This plate hangs under a slider and guides a lifting rack of 5.4 kg whose weight acts up to 125 mm off centre. From the plate's centre, in mm: the slider bears on it with two pads, x ±46.5 to ±57, 100 long, with M5 threads at (±52, ±18) and 4 mm dowels at (±52, 0). Two ball bushes at (±115, 0) have 21 mm sleeves, 42 mm flanges on top and four M4 screws on a 32 mm circle; their rods must run parallel. Four motor columns with M5 threads stand below at (±48, ±38). M3 screws hold flags at (63, ±38) and (63, ±46), a switch bracket at (-127 ±6, -17) and a cable chain at (-76 ±9, -22). The motor's lead passes at (-76, 20), with M5 tie mounts at (0, 20) and (-122, -37). Twenty a year.

Parallel rods matter most here, so the plate is milled from 6061-T6 and both 21 mm bush seats are bored in one set-up.

It measures 280 × 100 × 10 mm. The length takes the bush flanges, which end 136 mm from the centre, with 4 mm over. The width matches the slider's pads. At 10 mm thick, the M4 screws of the bushes thread straight into the plate for about 8 mm, two diameters.

The column screws lie partly under the slider's pads, so they are countersunk from above and leave the top flat. The slider's own screws come up from below through 5.5 mm holes. Two 4.02 mm holes slip over its dowels and set the position, so the plate can come off and return to the same place. A 12 mm hole passes the motor's lead, and the small brackets have their threads in the plate itself.

The model, in FreeCAD:

```python
"""Head plate."""

import math
import FreeCAD as App
import Part
from FreeCAD import Vector

HEAD_Y = 365
TABLE_DOWELS = [(0, -52), (0, 52)]
TABLE_SCREWS = [(x, y) for x in (-18, 18) for _, y in TABLE_DOWELS]
Y_STAGE_Y = 390
Y_SLIDER = HEAD_Y - Y_STAGE_Y
FLAG_HOLES = (4, 12)
FLAG_Y = 63
Y_FLAG = 34
CHAIN_Y = 76
CHAIN_TAB = 16
CHAIN_HOLES = 9
Y_CHAIN = dict(bend=-169, moving=-55)
ANGLE_HOLE_Z = 14
ANGLE_HOLES = 6
HEAD_W, HEAD_D, HEAD_T = 280, 100, 10
COLUMN_SPOTS = [(x, y) for x in (-48, 48) for y in (-38, 38)]
ROD_X = 115
BUSH_D = 21
BUSH_PCD = 32
HOME_X = -127
HOME_Y = -31
HEAD_LEAD_HOLE = (-76, 20)
HEAD_LEAD_D = 12
HEAD_TIES = [(0, 20), (-122, -37)]  # under the plate for the Z motor's lead, and on it for the home switch's
CLEAR = {3: 3.4, 4: 4.5, 5: 5.5, 6: 6.6, 8: 9}
SLIP_HOLE = 4.02


def level(points, z):
    return [Vector(x, y, z) for x, y in points]


def polar(radius, degrees):
    return radius * math.cos(math.radians(degrees)), radius * math.sin(math.radians(degrees))


def ring(diameter, count, start=0):
    return [polar(diameter / 2, start + k * 360 / count) for k in range(count)]


def both(half):
    return -half, half


def holes(points, d, depth):
    """Holes that start at points and go down."""
    return [Part.makeCylinder(d / 2, depth, p - Vector(0, 0, depth)) for p in points]


def sunk(points, m, depth):
    """Countersunk holes for ISO 10642, whose heads lie flush with the points."""
    r = 1.12 * m
    heads = [Part.makeCone(0, r, r, p - Vector(0, 0, r)) for p in points]
    return holes(points, CLEAR[m], depth) + heads


def lead_in(points, d, size=0.5):
    return [Part.makeCone(d / 2 - size, d / 2 + size, 2 * size, p - Vector(0, 0, 2 * size)) for p in points]


def chain_tab(chain, slider):
    """The two screws of the chain's moving tab, along and across the slider."""
    along = chain["moving"] + math.copysign(CHAIN_TAB / 2, chain["moving"] - chain["bend"]) - slider
    return [(along, CHAIN_Y + y) for y in both(CHAIN_HOLES)]


BUSH_SCREWS = [(x + dx, dy) for x in both(ROD_X) for dx, dy in ring(BUSH_PCD, 4, 45)]
HEAD_SCREWS = [(y, x) for x, y in TABLE_SCREWS]
HOME_SCREWS = [(HOME_X + x, HOME_Y + ANGLE_HOLE_Z) for x in both(ANGLE_HOLES)]
Y_CHAIN_SCREWS = [(-y, x) for x, y in chain_tab(Y_CHAIN, Y_SLIDER)]

plate = Part.makeBox(HEAD_W, HEAD_D, HEAD_T, Vector(-HEAD_W / 2, -HEAD_D / 2, 0))
plate = plate.makeFillet(2, [e for e in plate.Edges if e.BoundBox.ZLength > HEAD_T / 2])

cuts = holes(level([(x, 0) for x in both(ROD_X)], HEAD_T), BUSH_D, HEAD_T)
cuts += lead_in(level([(x, 0) for x in both(ROD_X)], HEAD_T), BUSH_D)
cuts += holes(level(BUSH_SCREWS, HEAD_T), 4, HEAD_T)
cuts += holes(level(HEAD_SCREWS, HEAD_T), CLEAR[5], HEAD_T)
cuts += holes(level([(y, x) for x, y in TABLE_DOWELS], HEAD_T), SLIP_HOLE, HEAD_T)
cuts += sunk(level(COLUMN_SPOTS, HEAD_T), 5, HEAD_T)
cuts += holes(level([(FLAG_Y, s * (Y_FLAG + y)) for s in (-1, 1) for y in FLAG_HOLES] + HOME_SCREWS + Y_CHAIN_SCREWS, HEAD_T), 3, HEAD_T)
cuts += holes(level([HEAD_LEAD_HOLE], HEAD_T), HEAD_LEAD_D, HEAD_T)
cuts += holes(level(HEAD_TIES, HEAD_T), 5, HEAD_T)

result = plate.cut(cuts).removeSplitter()
Part.show(result)
```
